- Job: holds the gear motor that makes a dinosaur figure breathe, inside its trunk.
- Four parallel steel tubes, 40 mm square, run along the trunk. Datum: the centre line of the lower two, midway between left and right. The upper two are 200 mm higher. Left and right are 190 mm apart, face to face.
- The motor's shaft runs along the trunk, 60 mm above the datum, and comes out at both ends of the case. It is 12 mm thick. The mounting face has four M6 threads, 50 mm to one side of the shaft and 25 mm to the other, 25 mm above and below it.
- At each shaft end a crank pushes a rod sideways with up to 800 N, one to the left and one to the right, 114 mm apart along the shaft. Peak torque is 20 N m.
- Nothing may stand above the upper tubes or below the lower ones.
- Damp air; 12 a year.

The two rods push opposite ways at the two ends of the shaft, so they try to twist the motor about an upright line: 800 × 0.114 = 91 N m. A plate across all four tubes takes that at both its edges.

I make it 190 mm wide, to fit between the tubes, and 230 mm high. It overlaps each tube by 35 of its 40 mm, and is welded there. It ties the tubes together as well.

Half of the twist, 46 N m, goes to each side. The weakest section runs through the shaft's hole and the window above it, with about 128 mm of height left. At 6 mm thick that gives 60 MPa, which S235 bears easily.

The shaft passes a 22.4 mm hole, and the screws have 6.6 mm holes. The window is 130 x 80 mm with 20 mm corners. All of it is one laser cut, painted after welding.

The part in build123d (millimetres):

```python
"""Bulkhead. The origin is on the middle line of the motor's shaft, 60 mm above the brief's datum, in the face that the motor sits on; y points up, and z away from the motor."""

from collections import namedtuple
from build123d import *

Metric = namedtuple("Metric", "pitch cap_d cap_h flats head nut thin_nut washer_d washer clear")
METRIC = {3: Metric(0.5, 5.5, 3, 5.5, 2, 2.4, 1.5, 7, 0.5, 3.4),
          4: Metric(0.7, 7, 4, 7, 2.8, 3.2, 2, 9, 0.8, 4.5), 6: Metric(1, 10, 6, 10, 4, 5.2, 3, 12, 1.6, 6.6),
          8: Metric(1.25, 13, 8, 13, 5.3, 6.8, 4, 16, 1.6, 9), 10: Metric(1.5, 16, 10, 16, 6.4, 8.4, 5, 20, 2, 11),
          12: Metric(1.75, 18, 12, 18, 7.5, 10.8, 6, 24, 2.5, 13.5), 14: Metric(2, 21, 14, 21, 8.8, 12.8, 7, 28, 2.5, 15)}
Plug = namedtuple("Plug", "thread socket d high arm arm_length arm_at")
M12_PLUG = Plug(12, 9, 20, 36, 18, 38, 25)
Motor = namedtuple("Motor", "length width thick end can can_length shaft out key screw rows spread tapped plug")
MEDIUM = Motor(100, 70, 55, 35, 54, 100, 12, 20, 4, 6, (-50, 25), 25, 12, M12_PLUG)


def motor_holes(motor):
    return [Vector(x, y) for x in motor.rows for y in (-motor.spread, motor.spread)]


def motor_cutouts(motor):
    """The holes that a motor asks of its plate."""
    with BuildSketch() as holes:
        Circle(0.85 * motor.shaft + 1)
        with Locations(*motor_holes(motor)):
            Circle(METRIC[motor.screw].clear / 2)
    return holes.sketch


TUBE = 40
RAIL_Y = 115
RAIL_GAP = 200
RAIL_INNER = RAIL_Y - TUBE / 2
BREATH_HIGH = 60
BULKHEAD_THICK, BULKHEAD_WINDOW = 6, (150, 130, 80)

with BuildPart() as plate:
    with BuildSketch():
        with Locations((0, RAIL_GAP / 2 - BREATH_HIGH)):
            RectangleRounded(2 * RAIL_INNER, RAIL_GAP + 30, 4)
        with Locations((0, BULKHEAD_WINDOW[0] - BREATH_HIGH)):
            RectangleRounded(*BULKHEAD_WINDOW[1:], 20, mode=Mode.SUBTRACT)
        add(motor_cutouts(MEDIUM), mode=Mode.SUBTRACT)
    extrude(amount=BULKHEAD_THICK)

result = plate.part
```
